In a four-pole 800 A transfer switch, each pole of the rear deck needs a conductor from its upper terminal back to the load bar. Measure y upward from the deck's middle and z forward from the switch's base.

- Terminal: 40 mm wide, front face at z = 40, M12 clearance hole at y = 130, end at y = 150.
- Load bar: 40 mm wide, front face at z = -40, M12 clearance hole at y = 255, end at y = 275.
- An insulating clamp fills y = 150 to 170, up to z = -25.
- The same pole's front conductor comes down at y = 197 and is clamped on top of yours at the load bar.

Poles are 80 mm apart and need at least 8 mm of air between them. The bar carries 800 A continuously and 16 kA for 1 s, in air at up to 55 °C. We need 2,400 a year.

The two joint faces both look forward but lie 80 mm apart in depth, so the conductor is a flat bar with two right-angle bends. One piece adds no joint to heat up.

ETP copper of 40 x 10 mm gives 800 A / 400 mm² = 2 A/mm². Beside a 13.5 mm bolt hole it is 800 / 265 = 3 A/mm², over a short length. The width matches both neighbours and leaves 40 mm of air to the next pole.

The run from front to back lies between y = 177 and 187. That is 7 mm above the insulating clamp and 10 mm below the front conductor. The inside radius equals the 10 mm thickness, so the copper bends without cracking. Flats of 57 and 78 mm remain, and both joints bear on flat metal. The holes are drilled after bending, so the bends' scatter doesn't shift them. Tin then keeps the joint faces from oxidising.

The model, in CadQuery:

```python
"""Rear link bar."""

import cadquery as cq

SHELL_H = 35
DECK_ZS = (SHELL_H, 3 * SHELL_H)  # contact planes: mains behind, generator in front
BAR_W = 40
BAR_T = 10
BAR_HOLE = 13.5
BAR_END = 20
TAB_HOLE_Y = 130
LOAD_Z = -45  # middle of the load bars
LINK_RUN_YS, LINK_BOLT_Y = (182, 202), 255  # where the load links turn back, and where they meet the load bars

deck = 0

# the link's middle line, from a deck's upper terminal back to the load bar
high, low, run = DECK_ZS[deck] + BAR_T, LOAD_Z + BAR_T * (deck + 1), LINK_RUN_YS[deck]
start, end = TAB_HOLE_Y - BAR_END, LINK_BOLT_Y + BAR_END
half = BAR_T / 2


def corner(y, z):
    """Selects the edge across the bar at a corner of its section."""
    return cq.selectors.NearestToPointSelector((0, y, z))


# a strip bent at right angles, with an inside radius of its thickness
link = (
    cq.Workplane("YZ")
    .polyline([
        (start, high + half),
        (run + half, high + half),
        (run + half, low + half),
        (end, low + half),
        (end, low - half),
        (run - half, low - half),
        (run - half, high - half),
        (start, high - half),
    ])
    .close()
    .extrude(BAR_W / 2, both=True)
    .edges(corner(run - half, high - half)).fillet(BAR_T)
    .edges(corner(run + half, high + half)).fillet(2 * BAR_T)
    .edges(corner(run + half, low + half)).fillet(BAR_T)
    .edges(corner(run - half, low - half)).fillet(2 * BAR_T)
)

holes = (
    cq.Workplane("XY")
    .pushPoints([(0, TAB_HOLE_Y), (0, LINK_BOLT_Y)])
    .circle(BAR_HOLE / 2)
    .extrude(200, both=True)
)

result = link.cut(holes)
```
